- Holds a ring-shaped coil of about 200 g in a plastic case, so that it neither rattles nor turns. There are three at each end of the coil.
- Case side: a flat recess, 10.5 x 6.5 mm, with its long side along the ring.
- Coil side: a taped end face, 6.7 mm wide with rounded edges.
- Distance from recess floor to coil: 0.95 mm, and up to 0.15 mm more as the snapped case settles.
- It must stay put while the case is closed over the coil.
- Air from -25 to 60 °C, up to 95% humidity.
- 360,000 a year.

Moulded case and wound coil both vary, so a hard spacer would either rattle or keep the case from closing. Foam takes up the difference. Adhesive on both faces holds the pad in its recess during assembly, and afterwards ties the coil to the case against turning.

The pad is 10 x 6 mm, which leaves a quarter of a millimetre all round in the recess and is narrower than the ring. It is 1.5 mm thick and is squeezed to 0.95 mm, by a little over a third. If the gap opens to 1.10 mm it is still squeezed by 0.4 mm.

A plain rectangle can be cut off a roll of tape without scrap.

CAD program (build123d, mm):

```python
"""Pad."""

from build123d import *

PAD_L = 10
PAD_W = 6
PAD_T = 1.5

with BuildPart() as pad:  # foam tape that sticks on both sides
    Box(PAD_W, PAD_L, PAD_T, align=(Align.CENTER, Align.CENTER, Align.MAX))

result = pad.part
```
